Design the link that carries a milling robot's wrist between two arms. Datum is the wrist centre, with x towards the tool and z along the bend axis.

- Behind, at x = −369: a bearing ring and hollow shaft with a 115 mm spigot, 14 mm long. It takes twelve M8 on a 139 mm circle. A 160 mm shaft seal runs on your part just in front.
- Above, at z = 175: a reducer with a 200 mm pilot, 40 mm deep, and eleven M10 holes on a 236 mm circle, at 0, ±18, ±33, ±48, 132, 147, 162 and 180° from x towards y.
- Below: a bearing cartridge, 174 mm in diameter, its flange seated at z = −126 with six M6 on a 188 mm circle, at ±25, ±75 and ±150° from x. A 266 mm cap closes at z = −205 on a 228 mm spigot, with eight M5 evenly spaced on a 246 mm circle, the first at 22.5° from x.
- Between: the wrist body, 196 mm high at the bend axis and 200 mm where its nose begins, 100 mm in front of it. Its tail sweeps a 202 mm radius.

A 19 mm cable bundle comes in through the shaft. The lead of the reducer's motor leaves it through a side window; the rest runs on to the cap. The root carries 2.8 kNm. Coolant and chips; 40 a year.

Two arms joined at a hollow root carry the wrist on both sides and leave the cables a way inside. In ductile iron, sand-cast from a pack of cores, that is one piece with few machined faces.

The arms stand 206 mm apart, which leaves 5 mm on each side of the wrist body at the bend axis, and 3 mm where its nose begins. The throat lies at x = −222, so the tail passes with 20 mm to spare. Seen from above, the fork's sides taper from about 262 mm apart at the root to 225 mm at the bend axis, where the round bosses for reducer and cap stand out beyond them.

The 40 mm root wall takes the twelve M8 screws. The worst one sees 4 × 2.8 kNm / (12 × 139 mm) = 6.7 kN, well under its preload. A 17 mm long neck, ground to 160 mm, runs in the seal.

The bores for reducer and cartridge share one axis but are milled from opposite sides. Windows in the sides and throat let the cores out and a hand in to the cables.

The model, in CadQuery:

```python
"""Fork."""

import math
import cadquery as cq


class Bolts:
    """A pattern of screws; grip lies between the heads and the tapped face."""

    def __init__(self, size, length, grip, spots):
        self.size, self.length, self.grip, self.spots = size, length, grip, spots


class Holes:
    """Like holes, which run down the z of at."""

    def __init__(self, at, spots, d, depth, thread=0, thread_depth=0, sink_d=0, sink=0, ream=False, mouth=0):
        self.at, self.spots, self.d, self.depth = at, spots, d, depth
        self.thread, self.thread_depth = thread, thread_depth
        self.sink_d, self.sink = sink_d, sink
        self.ream, self.mouth = ream, mouth


class Seat:
    """A ring that is machined out of a blank, from its floor up; wall is "bore", "spigot" or none."""

    def __init__(self, at, outer, inner, height=6, wall=""):
        self.at, self.outer, self.inner, self.height, self.wall = at, outer, inner, height, wall


class Bearing:
    def __init__(self, bore, inner_bolts=None):
        self.bore, self.inner_bolts = bore, inner_bolts


class Reducer:
    def __init__(self, pilot, pilot_depth, flange, flats, bolts):
        self.pilot, self.pilot_depth, self.flange, self.flats, self.bolts = pilot, pilot_depth, flange, flats, bolts


class Plate:
    def __init__(self, length, width, corner, bolts):
        self.length, self.width, self.corner, self.bolts = length, width, corner, bolts


def polar(radius, angle):
    return radius * math.cos(math.radians(angle)), radius * math.sin(math.radians(angle))


def ring(circle, count, start=0):
    return tuple(polar(circle / 2, start + 360 * k / count) for k in range(count))


def fan(circle, *angles):
    return tuple(polar(circle / 2, side * angle) for side in (1, -1) for angle in angles)


def border(length, width, along=2, across=2):
    return tuple((length * (i / (along - 1) - 0.5), width * (k / (across - 1) - 0.5)) for i in range(along) for k in range(across)
                 if i in (0, along - 1) or k in (0, across - 1))


def play(d):
    """The clearance of a spigot in a milled seat, which outlasts the scatter of both."""
    return WIDE_PLAY if d > 300 else WIDE_PLAY / 2


def lid_screws(spots):
    return Bolts(5, 12, 4, spots)


PITCH = {3: 0.5, 4: 0.7, 5: 0.8, 6: 1, 8: 1.25, 10: 1.5, 12: 1.75, 16: 2, 20: 2.5}
CLEARANCE = {3: 3.4, 4: 4.5, 5: 5.5, 6: 6.6, 8: 9, 10: 11, 12: 13.5, 16: 17.5}
COUNTERBORE = {5: 10, 6: 11, 8: 15, 10: 17.5, 12: 20, 16: 26}
STOCK = 4
LEAD_IN = 0.8
WIDE_PLAY = 0.2
SPOT_FACE = 2
CENTRE = ((0, 0),)
FOREARM_LENGTH = 1155
HOME = cq.Location()
NEAR = cq.Location((0, 0, 0), (1, 0, 0), 90)
FAR = cq.Location((0, 0, 0), (1, 0, 0), -90)
FRONT = cq.Location((0, 0, 0), (0, 1, 0), 90)
DOWN = cq.Location((0, 0, 0), (1, 0, 0), 180)
SIDES = (NEAR, FAR)
FLANGE_ANGLES = (42, 57, 72, 108, 123, 138)
OPEN_ANGLES = (90, *FLANGE_ANGLES[3:], -90, *(-angle for angle in FLANGE_ANGLES))  # those that an angle head leaves free
BEND_REDUCER = Reducer(200, 40, 266, (115, 115), Bolts(10, 50, 32, tuple(polar(118, -angle) for angle in OPEN_ANGLES)))
GAUGE_SEAT = (8, 10)  # one on each side of each joint: a gauge between the two brings the axis back to its calibrated angle
ROLL_DRUM_END = 798
ROLL_BEARING = Bearing(115, Bolts(8, 80, 66, ring(139, 12)))
ROLL_SEAL = Bearing(160)
ROLL_FACE = ROLL_DRUM_END - 12
FORK_ROOT, FORK_ROOT_WALL = ROLL_FACE - FOREARM_LENGTH, 40
FORK_BACK, FORK_THROAT, FORK_GAP, FORK_HEIGHT, FORK_HALF, FORK_SIDE = -350, -222, 103, 162, 112, 132
FORK_BOSS = 125
BEND_MOUNT = 175
CAP_RADIUS = 133
CAP_SEAM = -205
FORK_WEB = -140
FORK_PLATE = Plate(96, 188, 10, lid_screws(((-36, 82), (36, 82), (-28, 0), (36, 0), (-36, -82), (36, -82))))
FORK_PLATE_X = -294
BOSS_PLATE, BOSS_PLATE_HEIGHT = Plate(110, 48, 4, lid_screws(border(94, 32, 3, 2))), 134
THROAT_COVER, THROAT_FACE, THROAT_WINDOW = Plate(196, 196, 98, lid_screws(fan(180, 45, 90, 135))), -228, 160
CAP_BOLTS = Bolts(5, 16, 6, ring(246, 8, 22.5))
CAP_SPIGOT = 228
CARTRIDGE = 174
CARTRIDGE_FLANGE = 202
CARTRIDGE_CIRCLE = 188
CARTRIDGE_SCREWS = Bolts(6, 22, 14, fan(CARTRIDGE_CIRCLE, 25, 75, 150))
CARTRIDGE_SEAT = FORK_WEB + CARTRIDGE_SCREWS.grip
BOSS_PLUG = Bolts(5, 12, 0, CENTRE)
GRUB_THREAD = 6
PLUG_THREAD = 24
FINE_PITCH = 1.5
GLAND_THREAD = 32


def pos(x, y, z=0):
    return cq.Location((x, y, z))


def up(z):
    return pos(0, 0, z)


def turn(angle):
    return cq.Location((0, 0, 0), (0, 0, 1), angle)


def outline(corners):
    """A polygon; a corner's third number is its radius."""
    sketch = cq.Sketch().face(cq.Wire.makePolygon([cq.Vector(*corner[:2]) for corner in corners], close=True))
    for x, y, size in (corner for corner in corners if len(corner) == 3):
        sketch = sketch.vertices(cq.selectors.NearestToPointSelector((x, y, 0))).fillet(size).reset()
    return sketch


def spun(corners):
    """The outline of (radius, z) corners, revolved about z."""
    return cq.Workplane("XZ").placeSketch(outline(corners)).revolve(360, (0, 0, 0), (0, 1, 0)).val()


def rod(d, z0, z1):
    return cq.Workplane("XY", origin=(0, 0, z0)).circle(d / 2).extrude(z1 - z0).val()


def block(xs, ys, zs, edge=0):
    body = cq.Workplane("XY", origin=(xs[0], ys[0], zs[0])).box(xs[1] - xs[0], ys[1] - ys[0], zs[1] - zs[0], centered=False)
    if edge:
        body = body.edges().fillet(edge)
    return body.val()


def slab(plate, z0, z1, grow=0):
    """A plate's outline, grown or shrunk: the plate itself, its pad or its window."""
    return (
        cq.Workplane("XY", origin=(0, 0, z0))
        .rect(plate.length + 2 * grow, plate.width + 2 * grow)
        .extrude(z1 - z0)
        .edges("|Z")
        .fillet(plate.corner + grow if grow >= 0 else 10)
        .val()
    )


def tapped(at, bolts):
    pitch = PITCH[bolts.size]
    return threaded(at, bolts.spots, bolts.size, math.ceil(bolts.length - bolts.grip + 2 * pitch))


def threaded(at, spots, size, depth, pitch=0, mouth=0):
    pitch = pitch or PITCH[size]
    return Holes(at, spots, round(size - pitch, 1), math.ceil(depth + 3 * pitch), size, depth, mouth=mouth)


def cleared(at, bolts, through, under_head=None):
    """Clearance holes from the face at; counterbored where less than the wall lies under the heads."""
    sink = max(through - (under_head or bolts.grip), 0)
    return Holes(at, bolts.spots, CLEARANCE[bolts.size], through + 1, sink_d=COUNTERBORE[bolts.size] if sink else 0, sink=sink)


def gauge_seat(at):
    return Holes(at, CENTRE, *GAUGE_SEAT, ream=True)


def plug_hole(at, depth):
    return threaded(at, CENTRE, PLUG_THREAD, depth, FINE_PITCH, mouth=35)


def fixture_holes(at, spots, depth):
    """M6 holes by which a large piece is screwed to the machine's table; grub screws close those that lead outside"""
    return threaded(at, spots, GRUB_THREAD, depth)


def drill(body, groups):
    """Cuts the holes out of the body."""
    tools = []
    for holes in groups:
        r, wide = holes.d / 2, max(holes.thread, holes.d) / 2
        corners = [(0, 0.5), (wide, 0.5)]
        if holes.sink:
            corners = [(0, 0.5), (holes.sink_d / 2, 0.5), (holes.sink_d / 2, -holes.sink), (wide, -holes.sink)]
        if holes.mouth:
            corners = [(0, 0.5), (holes.mouth / 2 + 0.5, 0.5), (wide, wide - holes.mouth / 2)]
        if holes.thread:
            corners += [(wide, -holes.thread_depth), (r, -holes.thread_depth)]
        tool = spun([*corners, (r, -holes.depth), (0, -holes.depth - 0.6 * r * (not holes.ream))])
        tools += [tool.moved(holes.at * pos(*spot)) for spot in holes.spots]
    return body.cut(cq.Workplane("XY").newObject(tools), clean=False)


def machine(body, seats):
    """Cuts the seats, with their lead-ins, out of the body."""
    tools = []
    for seat in seats:
        outer, inner, top, lip = seat.outer / 2, seat.inner / 2, seat.height + 1, LEAD_IN + 1
        outside = [(outer, top - lip), (outer + lip, top)] if seat.wall == "bore" else [(outer, top)]
        inside = [(inner - lip, top), (inner, top - lip)] if seat.wall == "spigot" else [(inner, top)]
        tools.append(spun([(inner, 0), (outer, 0), *outside, *inside]).moved(seat.at))
    return body.cut(cq.Workplane("XY").newObject(tools))


def bore(mouth, d, depth, ledge=22):
    return Seat(mouth * up(-depth), d, max(d - 2 * ledge, 0), depth, "bore")


def flatted(d, flats, z0, z1):
    """A reducer's flange: round, with a flat at either end of x."""
    return cq.Workplane(obj=rod(d, z0, z1)).intersect(cq.Workplane(obj=block((-flats[0], flats[1]), (-d, d), (z0 - 1, z1 + 1)))).val()


def bell_seats(at, reducer):
    return [Seat(at, reducer.flange + 4, reducer.pilot - 20), bore(at, reducer.pilot, reducer.pilot_depth + 1)]


FORK_PADS = [pos(FORK_PLATE_X, 0, 0) * side * up(FORK_SIDE) for side in SIDES]
BOSS_PAD, THROAT_PAD = up(BOSS_PLATE_HEIGHT) * NEAR * up(FORK_SIDE), FRONT * up(THROAT_FACE)
BEND_MOUNT_AT, FORK_JOINT = up(BEND_MOUNT) * turn(-90), FRONT * up(FORK_ROOT) * DOWN
CARTRIDGE_PAD = up(CARTRIDGE_SEAT) * DOWN
FORK_GLAND = FRONT * up(FORK_ROOT + FORK_ROOT_WALL)
FORK_PLUG, BOSS_PLUG_AT = (turn(angle) * pos(CAP_RADIUS, 0, z) * FRONT for angle, z in ((8, -148), (-8, -165)))
FORK_NECK = Seat(FORK_JOINT * up(-17), ROLL_SEAL.bore + 14, ROLL_SEAL.bore, 17, "spigot")
FORK_SEATS = [Seat(FORK_JOINT, ROLL_SEAL.bore + 14, 90), FORK_NECK,
              bore(FORK_JOINT, ROLL_BEARING.bore + play(ROLL_BEARING.bore), 16), *bell_seats(BEND_MOUNT_AT, BEND_REDUCER),
              Seat(up(CAP_SEAM) * DOWN, 2 * CAP_RADIUS + 8, 210), bore(up(CAP_SEAM) * DOWN, CAP_SPIGOT, 6),
              Seat(CARTRIDGE_PAD, CARTRIDGE_FLANGE + 4, CARTRIDGE - 14), bore(CARTRIDGE_PAD, CARTRIDGE + play(CARTRIDGE), 1 - FORK_GAP - CARTRIDGE_SEAT)]
FORK_FIXTURE = [*(fixture_holes(side * pos(-140, 0, FORK_HEIGHT), border(16, 150), FORK_HEIGHT - FORK_GAP + 3) for side in (HOME, DOWN)),
                *(fixture_holes(at, border(48, 212, 4, 2), 30) for at in (FRONT * up(FORK_BACK) * DOWN, FRONT * up(FORK_THROAT)))]
FORK_HOLES = [cleared(FORK_GLAND, ROLL_BEARING.inner_bolts, FORK_ROOT_WALL, FORK_ROOT_WALL - SPOT_FACE),
              tapped(BEND_MOUNT_AT, BEND_REDUCER.bolts), tapped(up(CAP_SEAM) * DOWN, CAP_BOLTS),
              tapped(CARTRIDGE_PAD, CARTRIDGE_SCREWS), *(tapped(pad, FORK_PLATE.bolts) for pad in FORK_PADS), tapped(BOSS_PAD, BOSS_PLATE.bolts),
              tapped(THROAT_PAD, THROAT_COVER.bolts), plug_hole(FORK_PLUG, 26), tapped(BOSS_PLUG_AT, BOSS_PLUG),
              threaded(FORK_GLAND * up(-9) * DOWN, CENTRE, GLAND_THREAD, 13, FINE_PITCH), gauge_seat(pos(FORK_THROAT, 85, FORK_HEIGHT))]


def fork_body():
    side_view = outline([(0, FORK_GAP + 1), (0, FORK_HEIGHT), (FORK_BACK + 2, FORK_HEIGHT, 95), (FORK_BACK + 2, -FORK_HEIGHT, 95), (0, -FORK_HEIGHT),
                         (0, -FORK_GAP - 1), (FORK_THROAT, -FORK_GAP - 1, 70), (FORK_THROAT, FORK_GAP + 1, 70)])
    top_view = outline([(FORK_BACK, -FORK_SIDE + 1), (10, -FORK_HALF), (10, FORK_HALF), (FORK_BACK, FORK_SIDE - 1)])
    body = (
        cq.Workplane("XZ", origin=(0, FORK_SIDE + 10, 0))
        .placeSketch(side_view)
        .extrude(2 * (FORK_SIDE + 10))
        .intersect(cq.Workplane("XY", origin=(0, 0, -FORK_HEIGHT - 10)).placeSketch(top_view).extrude(2 * (FORK_HEIGHT + 10)))
    )
    body = body.edges().filter(lambda e: abs(e.Center().y) > 100 and e.Center().x < -1).fillet(14)
    body = body.union(spun([(0, FORK_ROOT - STOCK), (ROLL_SEAL.bore / 2 + STOCK, FORK_ROOT - STOCK), (ROLL_SEAL.bore / 2 + STOCK, FORK_BACK),
                            (128, FORK_BACK, 3), (128, FORK_BACK + 40), (0, FORK_BACK + 40)]).moved(FRONT))
    for pad in FORK_PADS:
        body = body.union(slab(FORK_PLATE, -30, 0, 1).moved(pad))
    return (
        body
        .union(spun([(0, FORK_GAP), (FORK_BOSS, FORK_GAP, 10), (FORK_BOSS, BEND_MOUNT - 10), (0, BEND_MOUNT - 10)]))
        .union(flatted(BEND_REDUCER.flange, BEND_REDUCER.flats, -16, STOCK).moved(BEND_MOUNT_AT))
        .union(spun([(0, -FORK_GAP), (CAP_RADIUS, -FORK_GAP, 6), (CAP_RADIUS, CAP_SEAM - STOCK), (0, CAP_SEAM - STOCK)]))
        .union(slab(BOSS_PLATE, -30, 0, 1).moved(BOSS_PAD))
        .cut(rod(THROAT_COVER.length + 4, 0, 80).moved(THROAT_PAD))
        .cut(rod(ROLL_BEARING.bore - 2 * STOCK, FORK_ROOT - 20, FORK_ROOT + FORK_ROOT_WALL - 9).moved(FRONT))
    )


def fork_room():
    back, front, pilot = FORK_ROOT + FORK_ROOT_WALL, THROAT_FACE - 14, BEND_REDUCER.pilot / 2 - STOCK
    seat, web = CARTRIDGE / 2 - STOCK, CARTRIDGE_SEAT - STOCK
    side_view = outline([(back, 148, 80), (back, -150, 80), (-95, -150), (-95, -116), (front, -116, 40), (front, 118, 40), (-135, 118, 8), (-135, 148, 8)])
    room = (
        cq.Workplane("XZ", origin=(0, 58, 0))
        .placeSketch(side_view)
        .extrude(2 * 58)
        .union(block((back, front), (-FORK_HALF - 4, FORK_HALF + 4), (-84, 84), 4))
    )
    for pad in FORK_PADS:
        room = room.union(slab(FORK_PLATE, -30, 10, -26).moved(pad))
    return (
        room
        .union(rod(THROAT_WINDOW, -20, 10).moved(THROAT_PAD))
        .union(spun([(0, 20), (pilot, 20), (pilot, -40), (pilot + 3, -42), (pilot + 3, -80), (0, -80)]).moved(up(BEND_MOUNT)))
        .union(spun([(0, -FORK_GAP + 5), (seat, -FORK_GAP + 5), (seat, web), (111, web, 6), (111, CAP_SEAM - 20), (0, CAP_SEAM - 20)]))
        .union(block((-122, -96), (-35, 35), (-175, -120), 8))
    )


fork = fork_body().cut(fork_room())
fork = machine(fork, FORK_SEATS)
fork = drill(fork, FORK_FIXTURE + FORK_HOLES)

result = fork
```
